Each shoulder of the robot is pushed by two electric actuators, one on either side of the boom. Their eyes sit on common 12 mm steel pins, and something has to keep each eye out at its place.

Measured along the pin from the boom's side face:
- The actuator's eye begins at 16 mm. It is 20 mm wide and 22 mm across.
- A circlip outside the eye stops it from going further out.

The fixed foot at the actuators' other end has the same distances. The eye must swing freely on the pin. The 2.5 kN of push goes straight from eye to pin. Sideways there is only the actuator itself, 1.1 kg, with shocks of 3 g. The joint is outdoors and gets wet. Eight per robot, 480 a year.

All that reaches the spacer is a sideways nudge of 1.1 x 9.81 x 3 = 32 N, so strength decides nothing here. A plain sleeve of 6061 is light and quick to turn and part off from bar, and black anodising stands the wet.

It is 15.8 mm long for a gap of 16. The 0.2 mm that remain let the eye swing without being pinched, yet hold the actuator in line.

The bore is 12.2 mm, so the sleeve slides onto the pin by hand during assembly. The outside of 18 mm leaves a wall of 2.9 mm, broad enough to guide the eye's face, and stays within the eye's 22 mm. All edges have a 0.5 mm chamfer, which helps the pin through and keeps burrs away from the moving face.

CAD program (CadQuery, mm):

```python
"""Pin spacer."""

import cadquery as cq

EDGE = 0.5  # lead-in chamfer
OUTSIDE_D = 18
BORE_D = 12.2
LENGTH = 15.8

spacer = (
    cq.Workplane("XY")
    .circle(OUTSIDE_D / 2)
    .circle(BORE_D / 2)
    .extrude(LENGTH)
    .faces("|Z")
    .edges()
    .chamfer(EDGE)
)

result = spacer
```
